Two equipment boxes hang on a lifter's column, one each side, and both take the same floor, turned half round. One holds electrics, the other valves and vacuum switches.

The datum is the middle of the box's back edge, x along the column's side, y outward. The box's wall is a single 2.5 mm mild-steel sheet bent round three sides: 225 wide and 170 deep outside, with an outer bend radius of 5 at both rear corners. The fourth side, at y 170, is a door. The floor closes the wall from below and must not stick out past it.

All leads and tubes enter here in one bundle, centred at (−60, 105). It needs 70 mm clear inside a rubber grommet whose body is 3 mm thick. Showers reach the box. 400 a year.

The floor carries no more than its own bundle, so I match the wall: 2.5 mm S235, which welds to it without burning through the thinner partner. It is laser-cut and stays flat.

The outline is the wall's own, 225 × 170, with 5 mm radii at the two rear corners and square ones at the door. It lies under the wall's edge, and the weld runs round the outside. Along the back it is dressed flush, because the box lies flat against the column there.

The single opening is 76 mm: 70 clear plus the grommet's 3 mm all round. It leaves 14.5 mm of sheet at the nearer side and 27 mm towards the door, so the rim stays stiff enough for the grommet to grip.

There are no handed features, so one piece serves both boxes. Its edges are tumbled, and it is powder coated with the box after welding.

The part in build123d (millimetres):

```python
"""Box bottom."""

from build123d import *

GROMMET_T = 3
BOX_L = 225
BOX_D = 170
BOX_T = 2.5
BOX_GLAND = (-60, 105, 70)  # along, out, clear diameter


def outline(*corners):
    """A polygon; a third number rounds that corner."""
    with BuildSketch() as sketch:
        Polygon(*[corner[:2] for corner in corners], align=None)
        for x, y, *radius in corners:
            if radius:
                fillet(sketch.vertices().sort_by_distance((x, y, 0))[0], radius[0])
    return sketch.sketch


def holes(d, points):
    """Round holes in the sketch that is being drawn."""
    with Locations(*[point[:2] for point in points]):
        Circle(d / 2, mode=Mode.SUBTRACT)


d = BOX_GLAND[2] + 2 * GROMMET_T
points = [BOX_GLAND]

with BuildPart() as part:
    with BuildSketch():
        add(outline((-BOX_L / 2, 0, 2 * BOX_T), (BOX_L / 2, 0, 2 * BOX_T), (BOX_L / 2, BOX_D), (-BOX_L / 2, BOX_D)))
        holes(d, points)
    extrude(amount=BOX_T)

result = part.part
```
